Datum: the wrist's tilt axis and the forearm's middle plane; x forward, z up, mm.
- Covers a belt drive on the right side of a robot's forearm, looking forward.
- Forearm side face: 70 from the middle plane, with a gasket 0.8 thick when squeezed. Its outline ends in a radius of 52 round the axis and passes (−133, 68), (−313, 80), (−411, 61), (−436, 30), (−407, −28), (−233, −11) and (−53, −38).
- Nine M4 threads, 8 deep: (−391, 64), (−213, 69), (−103, 58), (−26, 49), (46, 0), (−28, −39), (−153, −7), (−282, −8), (−413, −14).
- Pulleys 23 across at (0, 0) and (−341, 51); shaft ends reach 95 from the middle plane.
- Outer limit: 110 from the middle plane.
- Knocks, coolant splash, IP54.
- 500 a year.

The cover must take knocks from fixtures and follow a curved outline. Sheet metal would need forming tools for that, so it is sand cast in aluminium, then faced and drilled.

Its height comes from the shaft ends at 95 mm. The inner roof lies at 96.5, the wall is 3.5 thick and the outside ends at 100, well inside the limit.

The rim follows the forearm's edge, 0.5 mm inside it, so a small casting error does not show as an overhang. Towards the top the sides lean in by 12 mm. That releases the pattern and lets the forearm glance off an obstacle.

Nine screws round the rim press the gasket evenly. Each passes through a boss that merges with the wall beside it. The heads sit in 8 mm seats sunk to 76 mm from the middle plane. The side leans in past the seats, so they lie open outward; at 84 mm the heads would stand up to 3 mm out of the side, where a knock can catch them. At 76 mm they end at 80 mm and stand no further out than the side. The screws are M4 × 12, with 6 mm of thread in the forearm.

The model, in build123d:

```python
"""Near cover, on the forearm's right side, at -y. The program's x starts 683 behind the wrist's tilt axis."""

import functools
import math
from typing import NamedTuple
from build123d import *

WRIST_X = 683  # from the program's origin forward to the wrist's tilt axis
DRAFT = 1.5  # degrees on cast walls
STOCK = 2.5  # on cast faces that are machined
LEAD_IN = 0.5  # chamfer on seats and turned edges
COARSE = {3: 0.5, 4: 0.7, 5: 0.8, 6: 1, 8: 1.25, 10: 1.5, 12: 1.75}  # ISO 261 pitches
CLEAR = {3: 3.4, 4: 4.5, 5: 5.5, 6: 6.6, 8: 9, 10: 11, 12: 13.5}  # ISO 273 medium
FORK_RADIUS = 52
SIDE_Y = 70
SIDE_LINE = [  # outline of the sides and their covers, from the top of the fork's round end to its bottom
    (615, 61), (550, 68), (490, 74), (430, 79), (370, 80), (328, 79), (298, 74), (272, 61), (251, 45), (247, 30), (253, 6),
    (262, -18), (276, -28), (304, -29), (338, -26), (387, -17), (450, -11), (522, -13), (582, -23), (630, -38), (660, -48)]
COVER_Y, COVER_WALL, COVER_BEVEL = 100, 3.5, 12
GASKET = 0.8
COVER_SCREWS = [(292, 64), (470, 69), (580, 58), (657, 49), (WRIST_X + 46, 0), (655, -39), (530, -7), (401, -8), (270, -14)]
COVER_SEAT = 76  # under the screws' heads, so deep that they don't stand out of the leaning side


def sin(angle):
    return math.sin(math.radians(angle))


def cos(angle):
    return math.cos(math.radians(angle))


def facing(way, x=0.0, y=0.0, z=0.0):
    """The plane through a point that looks along "+X", "-Y" and so on."""
    normal = [float(way[0] + "1") * (way[1] == axis) for axis in "XYZ"]
    return Plane((x, y, z), (0, 1, 0) if way[1] == "X" else (1, 0, 0), normal)


class Holes(NamedTuple):
    """Holes of one size. Each spot is a plane on the mouth that looks out of the metal."""
    name: str
    spots: list
    d: float
    depth: float
    kind: str = "drilled"  # or tapped, reamed, spotfaced
    through: bool = False
    fine: float = 0  # the pitch, where it is not the coarse one
    point: float = 140  # the angle of a blind hole's floor
    sunk: float = 0  # depth of the countersink in a mouth that lies open

    @property
    def pitch(self):
        return self.fine or COARSE[self.d]


class Seat(NamedTuple):
    """A round machined face or bore, sunk by depth from its plane; an island may stay in its middle."""
    name: str
    face: Plane
    d: float
    depth: float
    cored: float = 0  # the opening that is there before
    fit: bool = False
    island: float = 0


class Pad(NamedTuple):
    """A flat that is milled right across, or sunk with the cutter's corners."""
    name: str
    face: Plane
    width: float
    height: float
    corner: float = 0


def clearance(name, places, d, depth):
    return Holes(name, places, CLEAR[d], depth, "drilled", True)


def spun(points):
    """A solid of revolution about z from (radius, height) corners."""
    with BuildPart(mode=Mode.PRIVATE) as part:
        with BuildSketch(Plane.XZ):
            Polygon(*points, align=None)
        revolve(axis=Axis.Z)
    return part.part


def run_out(holes):
    """How much deeper than a blind thread or reamed seat its drill goes."""
    return 2.5 * holes.pitch if holes.kind == "tapped" else 0.55


def pilot_drill(holes):
    return round(holes.d - holes.pitch + 0.01, 1) if holes.kind == "tapped" else holes.d - 0.2 * (holes.kind == "reamed")


def cutter(feature):
    """The metal that a feature takes away."""
    if isinstance(feature, Pad):
        return [prism(oblong(feature.width, feature.height, feature.corner), feature.face, 2 * STOCK)]
    r, depth = feature.d / 2, feature.depth
    if isinstance(feature, Seat):
        lead, inner = LEAD_IN * feature.fit, feature.island / 2
        mouth = [(r, -lead), (r + lead, 0), (r + lead, 2 * STOCK)] if lead else [(r, 2 * STOCK)]
        return [feature.face * spun([(inner, -depth), (r, -depth), *mouth, (inner, 2 * STOCK)])]
    if feature.through or feature.kind == "spotfaced":
        end = [(0, -depth - 0.01 * feature.through), (r, -depth - 0.01 * feature.through)]
    else:
        drill = pilot_drill(feature) / 2
        floor = -depth - run_out(feature) * (drill < r)
        end = [(0, floor - drill / math.tan(math.radians(feature.point / 2))), (drill, floor)] + [(drill, -depth), (r, -depth)] * (drill < r)
    mouth = [(r, -feature.sunk), (r + feature.sunk + 1, 1)] if feature.sunk else [(r, 1)]
    tool = spun([*end, *mouth, (0, 1)])
    return [spot * tool for spot in feature.spots]


def machine(features):
    """Cuts the features into the part that is being built."""
    for kinds in ((Pad, Seat), Holes):
        if tools := [tool for feature in features if isinstance(feature, kinds) for tool in cutter(feature)]:
            add(tools, mode=Mode.SUBTRACT)


def outline(points, radius=0.0):
    """A polygon with rounded corners; radius may be a list, one for each corner."""
    with BuildSketch(mode=Mode.PRIVATE) as sketch:
        area = sum(a[0] * b[1] - a[1] * b[0] for a, b in zip(points, points[1:] + points[:1]))
        Polygon(*(points if area > 0 else points[::-1]), align=None)
        for point, r in zip(points, radius if isinstance(radius, list) else [radius] * len(points)):
            if r:
                fillet(sketch.vertices().sort_by_distance((*point, 0))[0], r)
    return sketch.sketch


def oblong(width, height, radius, u=0.0, v=0.0):
    return outline([(u + i * width / 2, v + j * height / 2) for i, j in ((-1, -1), (1, -1), (1, 1), (-1, 1))], radius)


def prism(sketch, plane, amount, taper=0.0):
    return extrude((plane * sketch).faces()[0], amount, dir=plane.z_dir, taper=taper, mode=Mode.PRIVATE)


def loop(points, y, inset=0.0, guide=None, parts=4):
    """A smooth closed curve through anticlockwise (x, z) points at y, moved inward by inset."""
    guide, count, moved, knots = guide or points, len(points), [], [0.0]
    for k, point in enumerate(points):
        before, here, after = Vector(points[k - 1]), Vector(point), Vector(points[(k + 1) % count])
        way = ((here - before).normalized() * (after - here).length + (after - here).normalized() * (here - before).length).normalized()
        moved.append(Vector(here.X - way.Y * inset, y, here.Y + way.X * inset))
        knots.append(knots[-1] + math.dist(guide[k], guide[(k + 1) % count]))
    whole = Edge.make_spline(moved, periodic=True, parameters=knots)
    if parts == 1:
        return Wire([whole])
    ends, ways = [round(count * k / parts) for k in range(parts + 1)], [Vector(whole.geom_adaptor().DN(knot, 1)) for knot in knots]
    return Wire([Edge.make_spline((moved + moved[:1])[a:b + 1], [ways[a], ways[b]], parameters=knots[a:b + 1], scale=False) for a, b in zip(ends, ends[1:])])


SIDE_POINTS = SIDE_LINE + [(WRIST_X + FORK_RADIUS * cos(a), FORK_RADIUS * sin(a)) for a in (-90, -60, -30, 0, 30, 60, 85)]


def side_face(side, x=0.0, z=0.0, y=SIDE_Y):
    """A plane that looks out of the near (-1) or far (1) side."""
    return facing("+Y" if side > 0 else "-Y", x, side * y, z)


COVER_RIM = SIDE_Y + GASKET


def cover_features(side):
    inward = "-Y" if side > 0 else "+Y"
    return ([Pad("rim", facing(inward, 490, side * COVER_RIM, 14), 500, 140), clearance("screws", [facing(inward, x, side * COVER_RIM, z) for x, z in COVER_SCREWS], 4, COVER_SEAT - COVER_RIM)],
            [Holes("screw seats", [side_face(side, x, z, COVER_Y) for x, z in COVER_SCREWS], 8, COVER_Y - COVER_SEAT, "spotfaced")])


def screw_rib(screw, outward, plane, width, height):
    """A boss round a cover's screw, run out into the wall beside it; it thickens towards the cover's top."""
    with BuildSketch(mode=Mode.PRIVATE) as rib:
        with Locations(Vector(screw) + outward.normalized() * width):
            SlotCenterToCenter(2 * width, width, rotation=math.degrees(math.atan2(outward.Y, outward.X)))
    return prism(rib.sketch, plane, height, -DRAFT)


def cover_shell(low, high, wall):
    levels = [low + (high - low) * k / 3 for k in range(4)]
    return Solid.make_loft([loop(SIDE_POINTS, y, 0.5 + wall + COVER_BEVEL * (0.25 * (t := (y - SIDE_Y) / (COVER_Y - SIDE_Y)) + 0.75 * t * t)) for y in levels])


def handed(shape, side):
    return shape if side > 0 else shape.mirror(Plane.XZ)


@functools.cache
def cover_outside(side):
    return handed(cover_shell(COVER_RIM - STOCK, COVER_Y, 0), side)


@functools.cache
def cover_room(side):
    low, edge = COVER_RIM - STOCK - 1, loop(SIDE_POINTS, 0)
    with BuildPart(mode=Mode.PRIVATE) as room:
        add(cover_shell(low, COVER_Y - COVER_WALL, COVER_WALL + 0.3))
        for x, z in COVER_SCREWS:
            way = edge.closest_points((x, 0, z))[0] - Vector(x, 0, z)
            add(screw_rib((x, z), Vector(way.X, way.Z), Plane.XZ.offset(low - 1), 10, COVER_Y - low).mirror(Plane.XZ), mode=Mode.SUBTRACT)
    return handed(room.part, side)


side = -1

with BuildPart() as cover:
    add(cover_outside(side))
    add(cover_room(side), mode=Mode.SUBTRACT)
    machine(sum(cover_features(side), []))

result = cover.part
```
